At each end of a sweeper's brush, something has to close the gap between the hood's side plate and the ground, to keep dust and stones in. That is your part.

Measure from the brush axis. The side plate is flat and ends 98 mm below it. The ground is 330 mm below the axis with a new brush, but only about 235 mm with a worn one, and the machine drives over kerbs and gravel.

A bearing or motor plate, 216 mm wide and 170 mm high, is centred on the axis and has to come off without disturbing your part. Behind it the side plate has an opening 152 mm wide, open at the bottom. Three M10 bolts, 70 mm below the axis, hold your part under a steel strip: two at 217 and 160 mm behind the axis, one at 263 mm ahead. Keep within 270 mm behind, where a leg sleeve stands, and 344 mm ahead, where the front skirt hangs. With a worn brush the hood sits lower on its legs, and the bucket's steel rest under each leg then reaches to 261 mm behind the axis, 81 mm below it. 300 a year.

As the brush wears, the ground comes up by almost 100 mm, so the lower edge has to fold and spring back. I use flat 6 mm EPDM sheet, which stands weather and is cut to outline without a mould. The same piece fits both sides when turned over.

It hangs to 325 mm below the axis, 5 mm off the ground with a new brush, and drags after that. It runs from 256 mm behind the axis to 340 mm ahead, 14 mm clear of the leg sleeve and 4 mm clear of the front skirt. The leg rest sets the rear edge: with the legs in their lowest hole, for a worn brush, the rest would run 5 mm into a skirt that reached back to 266 mm, 4 mm short of the sleeve. At 256 mm the edge clears the rest by 5 mm and still leaves 33 mm of rubber behind the rear hole.

The top edge is 34 mm below the axis, so the bolts sit well inside the sheet. A notch 222 mm wide passes the end plate with 3 mm all round, and the plate comes off with the skirt in place. Below the plate this leaves a slit into the hood, 3 mm high and 152 mm long, which holds back stones but lets some dust out. The three 11 mm holes lie more than 40 mm from the notch and at least 33 mm from the ends, so they won't tear out. All outer corners are rounded to 4 mm.

The model, in FreeCAD:

```python
"""Side skirt."""

import FreeCAD as App
import Part
from FreeCAD import Vector

RUBBER = 6
CLEAR = {6: 6.6, 8: 9, 10: 11, 12: 13.5, 14: 15.5, 16: 17.5}  # clearance holes
SKIRT_TOP, SKIRT_LOW, SKIRT_X = -34, -325, (-256, 340)  # the rear edge clears the leg rest when the brush is worn
SKIRT_BOLT_Z, SKIRT_BOLTS = -70, (-217, -160, 263)
END_PLATE = (216, 170)


def rounded_plate(width, thickness, height, corner):
    plate = Part.makeBox(width, thickness, height, corner)
    edges = [e for e in plate.Edges if abs(e.Vertexes[0].Y - e.Vertexes[1].Y) > 0.001]
    return plate.makeFillet(4, edges)


# A side skirt, notched round the bearing or motor plate.
notch_x, notch_z = END_PLATE[0] + 6, END_PLATE[1] + 6
notch = rounded_plate(notch_x, 2 * RUBBER, notch_z, Vector(-notch_x / 2, -RUBBER, -notch_z / 2))

bolt_holes = [
    Part.makeCylinder(CLEAR[10] / 2, 2 * RUBBER, Vector(x, -RUBBER, SKIRT_BOLT_Z), Vector(0, 1, 0))
    for x in SKIRT_BOLTS
]

skirt = rounded_plate(
    SKIRT_X[1] - SKIRT_X[0],
    RUBBER,
    SKIRT_TOP - SKIRT_LOW,
    Vector(SKIRT_X[0], -RUBBER / 2, SKIRT_LOW),
)
skirt = skirt.cut([notch] + bolt_holes)

result = skirt
Part.show(result)
```
